- Fills the height between a tube clamp and the cover above it in a drone's centre section, so that two screws can pull clamp and cover together.
- Measured from the tube's axis:
  - the clamp is 12 wide, with a round collar of radius 14 and flat ears whose tops are 9 above the axis, reaching 26 fore and aft;
  - the cover's underside is 25.4 above;
  - two M5 screws pass down at 20 fore and aft, and thread into the clamp.
- Each screw is tightened to about 500 N, which the plywood cover can bear.
- It must not press on the collar, which closes as the rear screw is tightened.
- Dry, inside the fuselage. Two clamps an aircraft make 400 a year.

This is a spacer in compression, so I put material under the screws and little elsewhere. Two feet, each 12 x 12 mm, stand on the clamp's ears and reach up to the cover. With a 5.5 mm hole and a rounded outer edge a foot bears on about 96 mm², and 500 N gives 5 MPa. That is low enough for nylon under a lasting load.

Two loose sleeves would do the same, but they would have to be held in place while the cover goes on. A 4 mm bridge at the top joins the feet into one piece. The recess below it is 28 mm wide with 5 mm corners, and its roof is 7.4 mm above the collar, so the collar can close freely.

The shape is small and needs no accurate fits, so powder printing makes it complete, holes included.

The part in CadQuery (millimetres):

```python
"""Joiner saddle. Between a clamp and the joiner cover; origin on the joiner's axis."""

import cadquery as cq

PLY = 3
SIDES = (1, -1)  # fore, aft
M5_HOLE = 5.5
SPAR_Z = 12.6
TOP = 41
CLAMP_PITCH = 40
CLAMP_W = 12
CLAMP_L = 52
CLAMP_R = 14
CLAMP_EAR = 9

height = TOP - PLY - SPAR_Z

recess = (
    cq.Workplane("XY")
    .box(CLAMP_W, 2 * CLAMP_R, height - 4, centered=(True, True, False))
    .edges("|X")
    .fillet(5)
)

saddle = (
    cq.Workplane("XY", origin=(0, 0, CLAMP_EAR))
    .box(CLAMP_W, CLAMP_L, height - CLAMP_EAR, centered=(True, True, False))
    .edges("|X")
    .fillet(2)
    .cut(recess)
    .faces(">Z")
    .workplane(origin=(0, 0, height))
    .pushPoints([(0, j * CLAMP_PITCH / 2) for j in SIDES])
    .hole(M5_HOLE)
)

result = saddle
```
